- The carrying plate of a robot's pail gripper, with the robot above it and the suction head below.
- Datum: plate centre, x forward.
- Robot adapter: 156 mm across, centred at x −95, six M10 screws on a 125 circle, the first at 30°.
- Suction head: hangs on three M10 screws on a 250 circle, the first at 0°, driven from below.
- Ejector under the plate at x −191: two M8 screws at y ±50, hoses at y −28, 0 and 28.
- A hose drops to the head at x 55, y −95.
- A 2 mm stainless band, 436 mm inside, is welded round the rim.
- Load: a pail of up to 35 kg and 6 kg of suction head below, doubled for acceleration.
- Washed down in food plants. 1,000 a year; every kilogram comes off the payload.

The band is stainless and welded on, and the tool gets washed, so the plate is 304 as well. It is flat with many openings, which a laser cuts in one pass. Only the three M10 threads are tapped afterwards.

Those threads ask for 10 mm of thickness, one full screw diameter. The plate is 435.6 mm across and drops into the band with 0.2 mm all round.

Two 110 mm openings and one of 60 mm take out about 1.7 kg, and one of the large ones also passes the hose to the head. The weakest section lies 45 mm ahead of the centre, where about 170 mm of plate is left. The front screw carries a third of 800 N on an 80 mm lever: 21 N m, or 8 MPa. Clearance holes of 11 and 9 mm take the adapter's and ejector's screws, and 18 mm holes the ejector's hoses.

The part in OpenSCAD (millimetres):

```openscad
// Ring floor.

$fn = 360;

CLEARANCE = [[4, 4.5], [5, 5.5], [6, 6.6], [8, 9], [10, 11], [12, 13.5], [16, 17.5], [20, 22]];

// Screws on a circle: [circle, count, thread, first]
TOOL_SCREWS = [125, 6, 10, 30];
RING = 440;
RING_OFFSET = 95;
RING_FLOOR = 10;
HEAD_SCREWS = [250, 3, 10, 0];
EJECTOR_AT = -96;
EJECTOR_SCREWS = 50;
EJECTOR_PORTS = [-28, 0, 28];
RING_SHEET = 2;

function polar(radius, angle) = [radius * cos(angle), radius * sin(angle)];

function spots(pattern) =
    [for (k = [0 : pattern[1] - 1]) polar(pattern[0] / 2, pattern[3] + 360 * k / pattern[1])];

module holes(places, diameter) {
    for (place = places)
        translate(place) circle(d = diameter);
}

linear_extrude(RING_FLOOR)
    difference() {
        circle(RING / 2 - RING_SHEET - 0.2);

        translate([-RING_OFFSET, 0]) {
            holes(spots(TOOL_SCREWS), lookup(TOOL_SCREWS[2], CLEARANCE));
            holes([for (way = [1, -1]) [EJECTOR_AT, way * EJECTOR_SCREWS]], lookup(8, CLEARANCE));
            holes([for (y = EJECTOR_PORTS) [EJECTOR_AT, y]], 18);
        }
        holes([for (angle = [60, -60]) polar(130, angle)], 110);
        holes([[30, 0]], 60);

        // tapped through
        holes(spots(HEAD_SCREWS), HEAD_SCREWS[2]);
    }
```
